- Dark trim plate in a robot's white face. It hides a two-lens camera module and leaves its view free.
- Datum: centre of the plate on the face's outer surface; depths run inward.
- Lens barrels: 14 mm across, at x = ±12.5, tips at 1.5 mm depth. Each lens sees 76°.
- Infrared emitters: columns of three at x = ±27, 3 mm across, 4.6 mm apart, tips at 0.8 mm. Their blocks start at 2.5 mm.
- The face has an opening of 62 × 16.5 mm behind the plate, and can be recessed around it.
- Room on the face: 15 mm below the centre to the screen's rim, 11 mm above it to the rounded edge.
- Wiped with a cloth; no load.
- 100 a year.

Lens barrels and emitters both reach into the plate's depth, so they need openings rather than a tinted pane. That makes the part a flat black mask, and 2 mm acrylic cut by laser gives it a clean edge without tooling. At 2 mm it ends 0.5 mm in front of the emitter blocks.

The lens holes are 15 mm, 0.5 mm clear around the barrels. The slots are 4 × 14 mm; a column of three emitters is 2 × 4.6 + 3 = 12.2 mm long. Between a lens hole and its slot 5 mm of material remains, and above the lens holes 2.5 mm.

The outline is 76 × 20 mm with ends rounded to 17 mm. It covers the opening by 1.75 mm above and below and by up to 7 mm at each end, and most of the glue goes there. At 10 mm above the centre it stays on the flat of the face.

CAD program (CadQuery, mm):

```python
"""Camera window."""

import cadquery as cq

PANE_T = 2
WINDOW_W = 76
WINDOW_H = 20
WINDOW_END_R = 17
LENS_D = 14
LENS_PITCH = 25
EMITTER_X = 27
EMITTER_SLOT = (4, 14)
SIDES = (1, -1)  # left, right


def paired(*points):
    return [(side * x, y) for x, y in points for side in SIDES]


window_outline = (
    cq.Workplane("XY")
    .slot2D(WINDOW_W, 2 * WINDOW_END_R)
    .extrude(PANE_T)
    .intersect(
        cq.Workplane("XY").rect(2 * WINDOW_W, WINDOW_H).extrude(PANE_T)
    )
)

emitter_slots = (
    cq.Workplane("XY")
    .pushPoints(paired((EMITTER_X, 0)))
    .rect(*EMITTER_SLOT)
    .extrude(PANE_T)
    .edges("|Z")
    .fillet(0.5)
)

window = (
    window_outline
    .faces(">Z")
    .workplane(origin=(0, 0, 0))
    .pushPoints(paired((LENS_PITCH / 2, 0)))
    .hole(LENS_D + 2 * 0.5)
    .cut(emitter_slots)
)

result = window
```
